Behind the end of each track beam on a tracked mower, a plate must carry the sprocket shaft's outer bearing. Take the shaft's axis as datum, x forward and z up. The bearing is a four-bolt flange unit with M10 bolts on an 83 mm square; a 30 mm shaft passes through. The beam's inner side begins at x 118 and spans z -131 to -6, flat up to z -14 and rounded into the beam's fold above that, and a 40 mm square cross tube butts on the plate's other face at x 145, z -34. Four M8 socket screws of a gearbox further inboard, on a 95 mm circle at the quarter points, are tightened through this plate. The bearing pushes forward with 4.1 kN at peak, 18 mm outboard of its mounting face. Yearly need: 400, for wet outdoor use.

The plate has to reach from the bearing to the beam and lap it far enough to weld, so I run it to x 165, a lap of 47 mm that also backs the cross tube.

At the beam's end the plate is 95 mm high and 8 thick. The 4.1 kN acts about 41 mm above the lap's middle, which adds 14 MPa in bending to 5 of direct load. It also acts 22 mm outside the plate's own middle: 90 N·m on 1,013 mm³, or 89 MPa. The sum is 108 MPa, which S235 carries.

Laser cutting gives the outline and all holes in one pass: 46 mm for the shaft, 11 mm for the bearing's bolts and four of 14 mm at the quarter points, through which a key reaches the gearbox screws before the bearing goes on. Three corners follow the bearing's bolts with a 22 mm radius.

The model, in build123d:

```python
"""Bearing plate. Laps on the beam's inner side and carries the flange bearing; a key reaches the reducer's screws through it; about the sprocket's axis, drawn flat: X is forward, Y is up (the brief's z) and Z = 0 is the middle of the thickness"""

import math
from build123d import *

FRAME_REAR = -465
CLEAR = {3: 3.4, 4: 4.5, 5: 5.5, 6: 6.6, 8: 9, 10: 11, 12: 13, 16: 17}  # holes for bolts
SPROCKET = (-630, 186)
BEAM_TOP = 180
REDUCER_PCD = 95
BEARING_PLATE_T = 8
SHAFT_HOLE = 46
KEY_HOLE = 14
UCF_BOLTS = 83


def polar(r, angle, centre=(0, 0)):
    return (centre[0] + r * math.cos(math.radians(angle)), centre[1] + r * math.sin(math.radians(angle)))


def grid(w, h, centre=(0, 0)):
    return [(centre[0] + i * w / 2, centre[1] + j * h / 2) for i in (1, -1) for j in (1, -1)]


def bolt_circle(pcd, centre=(0, 0), start=45):
    return [polar(pcd / 2, start + 90 * k, centre) for k in range(4)]


def discs(d, points, plane=Plane.XY):
    with BuildSketch(plane) as sketch:
        with Locations(*points):
            Circle(d / 2)
    return sketch.sketch


def wrap_angles(wheels):
    """Where a band that runs anticlockwise round (x, y, radius) wheels meets and leaves each."""
    normals = [math.degrees(math.atan2(b[1] - a[1], b[0] - a[0]) - math.acos((a[2] - b[2]) / math.dist(a[:2], b[:2]))) for a, b in zip(wheels, wheels[1:] + wheels[:1])]
    return [(on, on + (off - on) % 360) for on, off in zip(normals[-1:] + normals[:-1], normals)]


def wrap(wheels, grow=0, plane=Plane.XY):
    """The face inside such a band; a wheel of radius 0 is a corner."""
    wheels = [(x, y, r + grow) for x, y, r in wheels]
    angles = wrap_angles(wheels)
    with BuildSketch(plane) as sketch:
        with BuildLine():
            for k, ((x, y, r), (on, off)) in enumerate(zip(wheels, angles)):
                Line(polar(wheels[k - 1][2], on, wheels[k - 1]), polar(r, on, (x, y)))
                if r:
                    CenterArc((x, y), r, on, off - on)
        make_face()
    return sketch.sketch


def make_plate(face, t, *holes):
    """A flat piece about its middle plane; each set of holes is (diameter, places)."""
    with BuildPart() as plate:
        extrude(face, amount=t / 2, both=True)
        for d, places in holes:
            extrude(discs(d, places), amount=t, both=True, mode=Mode.SUBTRACT)
    return plate.part


front, corner = FRAME_REAR - SPROCKET[0], UCF_BOLTS / 2
face = wrap([(-corner, -corner, 22), (front, -76, 0), (front, BEAM_TOP - SPROCKET[1], 0), (corner, corner, 22), (-corner, corner, 22)])

result = make_plate(face, BEARING_PLATE_T, (SHAFT_HOLE, [(0, 0)]), (CLEAR[10], grid(UCF_BOLTS, UCF_BOLTS)), (KEY_HOLE, bolt_circle(REDUCER_PCD, start=0)))
```
